- Pulls a torch plug against a welder's socket; tightened by hand, often with gloves.
- Datum: the joint's contact face.
- Socket: M33 x 2 thread from the face to 10 mm ahead; a fixed collar, 39 mm across, starts 13 mm ahead.
- Plug's core: live brass, with a 30 mm flange from the face to 6 mm back, then 27 mm across. The nut pulls on the flange.
- Plug's housing: starts 14 mm back at 32 mm across and grows to 40 mm at 35 mm back.
- The nut must turn freely and slide back 4.8 mm while the contacts find their holes.
- Load: 200 N pull on the cable, plus hand tightening.
- Fingers must not reach the live core behind the nut. 3,000 a year.

The user's hand is on this part and the core is live, so it is moulded in glass-filled nylon.

The thread reaches 9 mm past the face, four and a half turns, and stays 4 mm short of the fixed collar. It is tapped after moulding, which avoids an unscrewing core in the mould.

Behind the thread a 3 mm web with a 27.4 mm hole catches the core's flange. A 200 N pull shears it at 200/(π × 30 × 3) = 0.7 MPa. Hand tightening loads it more: a firm 5 N m, with a usual friction factor of 0.2, gives about 5/(0.2 × 0.033) = 760 N. Together they make 960 N and 960/(π × 30 × 3) = 3.4 MPa, still far below the 50 MPa or so that moist glass-filled nylon bears in shear. The web meets the housing after 4.8 mm of sliding, which sets the free travel.

A skirt 48 mm across runs back to 32 mm and covers the gap to the housing. Its inside is 42 mm at the end, so it slides over the 40 mm housing with 1 mm to spare. Six ribs, 11 mm wide, stand out about 2.5 mm from the skirt and give gloved fingers a grip. Over them the nut is 54 mm across.

CAD program (OpenSCAD, mm):

```openscad
// Plug nut. Its M33 x 2 thread is tapped after moulding.

$fn = 96;

mouth = 33;
foot = 33;

// A rounded rectangle at z0 that narrows down to z1 by the draft.
module pad(length, width, radius, z0, z1, x = 0, y = 0, draft = 0) {
    less = (z0 - z1) * tan(draft);
    translate([x, y, z1])
        hull()
            for (sx = [-1, 1], sy = [-1, 1])
                translate([sx * (length / 2 - radius), sy * (width / 2 - radius), 0])
                    cylinder(h = z0 - z1, r1 = radius - less, r2 = radius);
}

// Revolves [diameter, z] points about z.
module turned(profile) {
    rotate_extrude()
        polygon([for (p = profile) [p[0] / 2, p[1]]]);
}

module grip() {
    pad(5, 11, 2, -6, -31, x = 24.2, draft = 2);
}

module nut() {
    turned([
        [mouth, 9], [39, 9], [40.4, 8], [41, -4], [48, -6], [47, -32], [42, -32],
        [41.4, -9.2], [27.4, -9.2], [27.4, -6.2], [30.5, -6.2], [30.7, -2], [foot, -2]
    ]);
    for (i = [0:5])
        rotate([0, 0, 30 + 60 * i])
            grip();
}

union() {
    nut();
}
```
